Please design the middle gear of a spur train that swings a robot's climbing arm. It passes torque from an 18-tooth pinion to a 45-tooth wheel, both module 1.5, 20° and 12 mm wide.

The three axes lie in one line: the wheel is 46.5 mm from your axis on one side, the pinion 26.25 mm on the other. Your gear turns on a fixed 8 mm pin through a drawn cup needle bearing, 12 mm outside and 12 mm long. The housing's walls are 14 mm apart, and both mating gears lie from 1 to 13 mm off the first wall.

The wheel delivers 30 N m rated and 45 N m peak, in both directions, at 40° a second. The housing is closed and packed with grease. Eight gears a year.

The centre distances settle the tooth count: 2 × 46.5 / 1.5 - 45 = 17, and the pinion's side gives the same.

At 45 N m the wheel's teeth push with 45 / 0.03375 = 1,330 N. Over 12 mm of width that bends a 17-tooth gear's root with about 250 MPa. An idler's teeth are bent both ways in each turn, so I choose 16MnCr5, case-hardened after hobbing.

The bore is 11.98 mm for a press fit on the needle bearing and is ground after hardening. It leaves 4.9 mm of steel under the tooth roots.

On each side a 16 mm boss stands out 0.8 mm. The gear is then 13.6 mm long in a 14 mm space, and only the bosses can touch the walls, never the teeth. The tooth ends are chamfered 0.5 mm.

The part in CadQuery (millimetres):

```python
"""Flipper idler: the middle gear of the arm's drive. Z = 0 is the end face of its teeth, 1 mm off the housing's first wall."""

import math
import cadquery as cq

MODULE, GEAR_W, BACKLASH = 1.5, 12, 0.12
FLIPPER_IDLER_TEETH = 17


def polar(r, degrees):
    return r * math.cos(math.radians(degrees)), r * math.sin(math.radians(degrees))


def tip_radius(teeth):
    return MODULE * (teeth + 2) / 2


def tooth_gaps(teeth):
    """The gaps of a 20 degree involute gear; a tooth stands on +X."""
    angle, pitch, tip = math.radians(20), MODULE * teeth / 2, tip_radius(teeth) + 0.2
    base, root = pitch * math.cos(angle), pitch - 1.25 * MODULE
    involute = lambda a: math.tan(a) - a
    half = lambda r: math.pi / teeth - (MODULE * math.pi / 2 - BACKLASH) / (2 * pitch) - involute(angle) + involute(math.acos(min(1, base / r)))
    flank = lambda r, side: polar(r, side * math.degrees(half(r)))
    middle = (base + tip) / 2
    gap = (
        cq.Workplane("XY")
        .moveTo(*flank(root, -1))
        .lineTo(*flank(base, -1))
        .threePointArc(flank(middle, -1), flank(tip, -1))
        .lineTo(tip + 1, 0)
        .lineTo(*flank(tip, 1))
        .threePointArc(flank(middle, 1), flank(base, 1))
        .lineTo(*flank(root, 1))
        .close()
        .extrude(GEAR_W)
        .val()
    )
    return (
        cq.Workplane("XY")
        .polarArray(0, 180 / teeth, 360, teeth)
        .eachpoint(lambda loc: gap.moved(loc))
    )


IDLER_BOSS, IDLER_BORE = 0.8, 11.98  # N6 for a drawn cup needle bearing

boss = cq.Workplane("XY", origin=(0, 0, -IDLER_BOSS)).circle(8).extrude(GEAR_W + 2 * IDLER_BOSS)

gear = (
    cq.Workplane("XY")
    .circle(tip_radius(FLIPPER_IDLER_TEETH))
    .extrude(GEAR_W)
    .edges("%CIRCLE")
    .chamfer(0.5)
    .union(boss)
    .faces(">Z")
    .workplane()
    .hole(IDLER_BORE)
    .faces("<Z or >Z")
    .edges(cq.selectors.RadiusNthSelector(0))
    .chamfer(0.4)
    .cut(tooth_gaps(FLIPPER_IDLER_TEETH))
)

result = gear
```
